- Holds the two upper hinge pins of a left-hung oven door and leads their load into the door's steel frame.
- Datum: pivot axis, at a height 1 mm below the fixed hinge arm; x toward the window, y up, z outward.
- Pins: 6 mm, knurled, 8 mm under the head, welded in from below; 4 mm must stand up. Pivot at x = 0, z = 0; stop pin at x = 12.6, z = -8.2.
- Frame rim: outer face at z = 7.8, x = 14 to 27, below y = -8.
- Frame's land: its back face at z = -17.7, right of x = 28, behind a wall that ends at x = 27.8.
- Door's edge: x = -9. Below y = -8 its wall reaches in to x = -6.6.
- Door's choke cover, behind the ear: inside face at z = -15.5.
- Load: 1,760 N on the stop pin when the door is thrown open, with an equal reaction at the pivot.
- Welded, then painted. 300,000 a year.

The stop pin's load makes 26 Nm about the pivot, and the frame's rim alone is thin sheet. So the bracket grips the frame in two places. A flat web lies on the rim, and a 38 mm long flange reaches back to the land and ends in a 13 mm lip welded behind it. The blow then goes into the land as well.

It is 4 mm S355 from a progressive die. The ear that carries the pins is 4 mm thick, so an 8 mm pin stands up by the 4 mm required. Its outline stays within x = -7.2, inside the door's edge.

The bends have a 3.2 mm radius, tight for this gauge. The pivot hole's edge is only 1.6 mm from the end of one, and a hole punched in the flat would be pulled oval. Both 6 mm holes are therefore drilled after bending.

CAD program (OpenSCAD, mm):

```openscad
// Upper bracket. Here z = 0 is the rim's outer face, so the pivot axis lies at z = -7.8.

$fn = 96;
eps = 0.01;

SHEET = 0.8;
THICK = 4;
CAVITY_X = -64;
LAND = [558, 266, 14];
LAND_GAP = 0.5;
CHOKE_Z = 26;
PIVOT_X = -370;
PIVOT_OUT = 19;
PIN_D = 6;
STOP_R = 15;
STOP_ANGLE = 33;
STOP_AT = [STOP_R * cos(STOP_ANGLE), STOP_R * sin(STOP_ANGLE)];
BRACKET_OUT = CHOKE_Z + SHEET;
EAR_HOLES = [[0, 0], STOP_AT];
BRACKET_LIP = 13;  // lies behind the door's land

t = THICK;
r = 3.2;
out = BRACKET_OUT - PIVOT_OUT;
wall = CAVITY_X - LAND[0] / 2 + SHEET + 0.35 - PIVOT_X;
left = -6;
right = wall - r;

// Points of an arc, from one angle to another
function arc(centre, radius, from, to) =
    let (steps = ceil($fn * abs(to - from) / 360))
    [for (i = [0 : steps])
        let (a = from + (to - from) * i / steps)
        centre + radius * [cos(a), sin(a)]];

// Rounded corner at b, on a clockwise path from a to c
function corner(a, b, c, radius) =
    let (
        u = (a - b) / norm(a - b),
        v = (c - b) / norm(c - b),
        half = acos(u * v) / 2,
        inward = (u + v) / norm(u + v),
        middle = atan2(-inward[1], -inward[0])
    )
    arc(b + inward * radius / sin(half), radius, middle + 90 - half, middle - 90 + half);

// Puts the origin on the pivot axis, with y toward the oven and z along the axis
module up() {
    translate([0, 0, -out]) rotate([-90, 0, 0]) children();
}

// Ear outline, with its rounded corners as (x, y, radius)
rounded = [[left - 1.2, 0, 8], [left, 6, 6], [7, 15.2, 4], [20, 15.2, 4], [right, 4, 4]];
outline = [
    [left, -out - t - 1],
    [left, r - out],
    for (p = rounded) [p[0], p[1]],
    [right, -out - t - 1]
];

module ear() {
    up()
        linear_extrude(40, center = true)
            polygon([
                outline[0],
                outline[1],
                for (i = [0 : len(rounded) - 1])
                    each corner(outline[i + 1], outline[i + 2], outline[i + 3], rounded[i][2]),
                outline[len(outline) - 1]
            ]);
}

// Ear flange, bent back from the sheet, toward the oven
module ear_flange() {
    intersection() {
        translate([left - 3, 0, 0])
            rotate([90, 0, 90])
                linear_extrude(right - left + 6)
                    polygon([
                        [-r - t - 1, t],
                        each arc([-r - t, -r], r + t, 90, 0),
                        [0, t - 28],
                        [-t, t - 28],
                        each arc([-r - t, -r], r, 0, 90),
                        [-r - t - 1, 0]
                    ]);
        ear();
    }
}

module sheet() {
    linear_extrude(t)
        translate([left, -72])
            square([right - left, 72 - r - t]);
}

// Side flange, with a lip turned toward the window
bottom = LAND_GAP + SHEET - BRACKET_OUT;

module side_flange() {
    translate([wall + t, -34, 0])
        rotate([90, 0, 0])
            linear_extrude(72 - 34)
                polygon([
                    [-r - t - 1, t],
                    each arc([-r - t, -r], r + t, 90, 0),
                    each arc([r, bottom + t + r], r, 180, 270),
                    [BRACKET_LIP, bottom + t],
                    [BRACKET_LIP, bottom],
                    each arc([r, bottom + t + r], r + t, 270, 180),
                    each arc([-r - t, -r], r, 0, 90),
                    [-r - t - 1, 0]
                ]);
}

module pins() {
    up()
        for (p = EAR_HOLES)
            translate(p) cylinder(d = PIN_D, h = 2 * (t + eps), center = true);
}

difference() {
    union() {
        ear_flange();
        sheet();
        side_flange();
    }
    pins();
}
```
